An encoder disc must run 1.0 mm from its optical sensor, within 0.25, though the motor's length varies by more. The hub carries the disc on the motor's shaft. z = 0 is the hub's face against the disc, positive away from the sensor.

- Disc: 25 across, bore 8, 0.2 thick, glued on, sensor side at z = -0.2.
- Shaft: 4.98 across from z = -2 to 6.8, with a flat 2 mm from the axis from z = 0.3 to its end. Below z = -2 it is 6.2 across.
- Setting: the disc is laid on a gauge, so the hub must slide 1 mm either way from this place and then be locked.
- The sensor's board lies at z = -2.2.
- Speed up to 4,000 rpm; load is only the disc.
- Quantity: 5,000 a year.

Because the gap is set on a gauge, the hub has no stop of its own; it slides and is then locked. An M3 set screw on the shaft's flat does that.

The screw's axis is at z = 3. Over 1 mm of travel either way its 3 mm width covers z 0.5 to 5.5, always on the flat. The hub is 12 across, so a 4 mm set screw standing on the flat ends flush: 2 + 4 = 6 mm from the axis.

A spigot 7.97 across centres the disc, with a little room for glue, and the shoulder round it keeps the disc square. The spigot ends at z = -1, just the 1 mm of travel short of the shaft's thicker part. With it the 5 mm bore is 7 long, which guides the hub while it is set.

It is turned from 6061-T6 bar: light, and easily tapped. Bore and disc seat come from one chucking, so the disc runs true.

The part in CadQuery (millimetres):

```python
"""Encoder hub. z = 0 is the shoulder that the disc is glued to; the hub slides on the stub to set the optical gap, and its set screw holds it there."""

import cadquery as cq

EDGE = 0.3  # lead-in chamfers
DISC_BORE = 8
HUB_D = 12
HUB_BORE = 5
HUB_L = 6
HUB_SPIGOT = 1
SET_D = 3
HUB_SPIGOT_D = DISC_BORE - 0.03  # room for the glue
SET_Z = HUB_L / 2

bore, spigot, outside = HUB_BORE / 2, HUB_SPIGOT_D / 2, HUB_D / 2
hub = (
    cq.Workplane("XZ")
    .polyline([(bore + EDGE, -HUB_SPIGOT), (spigot - EDGE, -HUB_SPIGOT), (spigot, EDGE - HUB_SPIGOT), (spigot, 0), (outside, 0),
               (outside, HUB_L - EDGE), (outside - EDGE, HUB_L), (bore, HUB_L), (bore, EDGE - HUB_SPIGOT)])
    .close()
    .revolve(360, (0, 0, 0), (0, 1, 0))
)
set_hole = cq.Workplane("YZ").center(0, SET_Z).circle(SET_D / 2).extrude(HUB_D)

result = hub.cut(set_hole)
```
